Positions without an adapter in a fibre panel's front must be closed by something that an installer fits from the front by hand and that stays put. Each position is a 9.6 × 13.4 mm opening in 1.2 mm steel, less about 0.07 mm of powder coat on every face, with a 1.7 mm screw hole 9 mm above and below its centre that should be hidden too. Positions repeat every 14.2 mm, the room is dry, and 72,000 are needed a year.

At 72,000 a year this is a multi-cavity moulding, in ABS, and it has to hold without a screw. The face is 11.5 × 23 mm: tall enough to cover both screw holes, and narrow enough to leave 2.7 mm to the next one. Its front edges are bevelled.

Behind it a hollow box of 9.2 × 13.0 mm centres the blank in the coated opening. A tongue is cut free in the box's upper and lower wall, 4.6 mm wide, rooted at the rear. Each carries a 0.8 mm barb that catches behind the sheet, with 1.6 mm between face and barb for about 1.34 mm of coated steel.

On the way in the barb gives by 0.67 mm, 9.4 mm from the root. With a wall of 1.1 mm the strain is 3 × 1.1 × 0.67 / (2 × 9.4²) ≈ 1.3 %, which ABS takes. A much shorter tongue would be strained too far.

The model, in OpenSCAD:

```openscad
// Blank.

$fn = 96;

T = 1.2;
COAT = 0.2; // room for the powder coat between two faces
CUT_W = 9.6;
CUT_H = 13.4;
SNAP_SLOT = 1;
BARB = 0.8;
DRAFT = 0.7;
BLANK_W = 11.5;
BLANK_H = 23;
BLANK_T = 2.4;
BLANK_BEVEL = 1.7;
BLANK_WALL = 1.05;
// behind the blank's face
BOX_W = CUT_W - 2 * COAT;
BOX_H = CUT_H - 2 * COAT;
BOX_DEEP = 14;
BOX_ROOT = 11.5;
eps = 0.01;

// The upright plane at y, with x to the right and z up; its normal points to the front.
module front(y) {
    translate([0, y, 0]) rotate([90, 0, 0]) children();
}

// Frees a barbed tongue in the upper and the lower wall of a box that passes through the front plate.
module snap_tongues(x, wide, high, root) {
    catch = T + 2 * COAT;

    module slots() {
        difference() {
            translate([-wide / 2 - SNAP_SLOT, -eps, -high / 2 - eps])
                cube([wide + 2 * SNAP_SLOT, root + eps, high + 2 * eps]);
            translate([-wide / 2, catch, -high / 2 - 2 * eps])
                cube([wide, root, high + 4 * eps]);
        }
    }

    module barb() {
        rotate([90, 0, 90])
            linear_extrude(wide, center = true)
                polygon([
                    [catch, high / 2 - eps],
                    [catch + 4, high / 2 - eps],
                    [catch + 4, high / 2],
                    [catch + 0.5, high / 2 + BARB],
                    [catch, high / 2 + BARB]
                ]);
    }

    difference() {
        children();
        translate([x, 0, 0]) slots();
    }
    translate([x, 0, 0]) {
        barb();
        mirror([0, 0, 1]) barb();
    }
}

module blank_hollow() {
    deep = BOX_DEEP + 2 * eps;
    grow = 2 * eps * tan(DRAFT);
    shrink = 2 * deep * tan(DRAFT);
    w = BOX_W - 2 * BLANK_WALL + grow;
    h = BOX_H - 2 * BLANK_WALL + grow;
    front(BOX_DEEP + eps)
        linear_extrude(deep, scale = [(w - shrink) / w, (h - shrink) / h])
            square([w, h], center = true);
}

module blank_plate() {
    front(0)
        hull() {
            linear_extrude(BLANK_T - BLANK_BEVEL)
                square([BLANK_W, BLANK_H], center = true);
            linear_extrude(BLANK_T)
                square([BLANK_W - 2 * BLANK_BEVEL, BLANK_H - 2 * BLANK_BEVEL], center = true);
        }
}

module blank_box() {
    difference() {
        front(BOX_DEEP)
            linear_extrude(BOX_DEEP)
                square([BOX_W, BOX_H], center = true);
        blank_hollow();
    }
}

union() {
    blank_plate();
    snap_tongues(0, 4.6, BOX_H, BOX_ROOT) blank_box();
}
```
